We need a support for the lower end of a gas spring that balances the lifting head of a plant-clipping machine. It stands on top of a side rail, a 50 mm square steel tube, and that top face is the datum. The spring's mounting pad, 40 mm high and 30 wide, is welded to the support's inboard face with its centre 818 mm up. The spring's axis is 24 mm off that face, and it pushes straight down with 490 to 530 N. A slide rail passes alongside the foot, its nearest face 30 mm from the support's centreline, and the head's beam comes down to 1,273 mm. Two per machine make 20 a year, in a damp shed.

The push is small but off centre, so the post must resist bending more than crushing. In a 40 × 40 × 3 mm square tube the spring's axis is 44 mm from the centreline: 530 N × 44 mm = 23 N m. With a modulus of 4,660 mm³ that is 5 MPa, and at the pad the post leans only 0.4 mm.

The tube's corners are rounded to 6 mm, so its 40 mm face is flat for only 28 mm, and the 30 mm pad overhangs the flat by 1 mm on each side. The gap there is under 0.1 mm, so the pad still seats; it is welded along its upper and lower edges, not its sides. The tube also sits within the 50 mm rail, and leaves 10 mm to the slide rail.

The post is 858 mm long, which puts its end 20 mm above the pad's upper edge and far below the beam. It is S235 tube, sawn square and welded to the rail.

The rail shuts the tube's foot, so without a drain, water that gets in or condenses there would stand and rust the post from inside. A 6 mm hole is therefore drilled through the wall that faces away from the slide rail, with its centre 8 mm above the foot, clear of the weld; no more than 5 mm of water can stay below it. That wall is at right angles to the pad's, so the hole lies on the neutral line of the bending and leaves the 5 MPa as it is, and the same post serves both sides of the machine.

The model, in CadQuery:

```python
"""Spring post."""

import cadquery as cq

TUBE = 50
SIDE_MID_Z = 615
LIGHT, LIGHT_WALL = 40, 3  # the lighter square tube
BEAM_Z = 1948
GAS_EYES = 490
DRAIN_D, DRAIN_Z = 6, 8  # the rail shuts the foot; the hole's height clears the weld


def box_tube(w, wall, length):
    """Cold-formed tube along z, EN 10219: the corners are twice the wall."""
    inner = w - 2 * wall
    bore = cq.Workplane("XY").rect(inner, inner).extrude(length).edges("|Z").fillet(wall)
    return cq.Workplane("XY").rect(w, w).extrude(length).edges("|Z").fillet(2 * wall).cut(bore)


GAS_FOOT, GAS_Z = SIDE_MID_Z + TUBE / 2, BEAM_Z - GAS_EYES
SPRING_POST_L = GAS_Z + LIGHT - GAS_FOOT

# through one wall; the slide rail passes on the +y side
drain = cq.Workplane("XZ", origin=(0, 0, DRAIN_Z)).circle(DRAIN_D / 2).extrude(LIGHT)
post = box_tube(LIGHT, LIGHT_WALL, SPRING_POST_L).cut(drain)

result = post
```
